A lathe's chip door has a round opening of 50 mm through which a suction hose can be led to the oil tank. Most customers don't use it, and a removable cover then keeps drips in and fingers out.
- The door is flat around the opening; the cover lies on its outer face.
- Threads M5 in the door, at 33 mm to each side of the opening's centre and 33 above and below it, four in all.
- Room on the door: 100 x 100 mm about the same centre.
- Load: a push by hand or foot. Splashes of cutting oil from inside.
- It must come off from outside with a hex key.
- 300 a year.

This is a flat cover that only has to close a 50 mm hole and come off again. A square of 86 mm laps the opening by 18 mm on every side, and leaves 10 mm from each screw's centre to the edge.

It is laser cut from 2 mm DC01, then all cut edges are broken by 0.3 mm on the belt deburrer, so that they don't cut a hand, and it is painted. Over so small a hole that thickness doesn't give under a push, and the plate needs no bends or ribs. The four holes are 5.5 for M5, so the screws go in even if the plate sits a little off. As the pattern is square, it fits in any of its four positions. The corners are rounded by 2 mm, because people brush past the door and handle the plate when they fit a hose.

The model, in FreeCAD:

```python
"""Blanking plate."""

import FreeCAD as App
import Part
from FreeCAD import Vector

SHEET = 2
BLANK_SIDE = 86
CLEARANCE = {3: 3.4, 4: 4.5, 5: 5.5, 6: 6.6, 8: 9, 10: 11, 12: 13.5, 16: 17.5}


def grid(us, vs):
    return [(u, v) for u in us for v in vs]


def square(side, r, height):
    """A square plate centred on the origin, with rounded corners."""
    plate = Part.makeBox(side, side, height, Vector(-side / 2, -side / 2, 0))
    corners = [e for e in plate.Edges if abs(e.CenterOfMass.z - height / 2) < 1e-6]
    return plate.makeFillet(r, corners)


def drill(plate, spots, d, grip):
    holes = [Part.makeCylinder(CLEARANCE[d] / 2, grip, Vector(u, v, 0)) for u, v in spots]
    return plate.cut(holes)


BLANK_SCREWS = grid((-33, 33), (-33, 33))

piece = square(BLANK_SIDE, 2, SHEET)
piece = drill(piece, BLANK_SCREWS, 5, SHEET)

result = piece
Part.show(result)
```
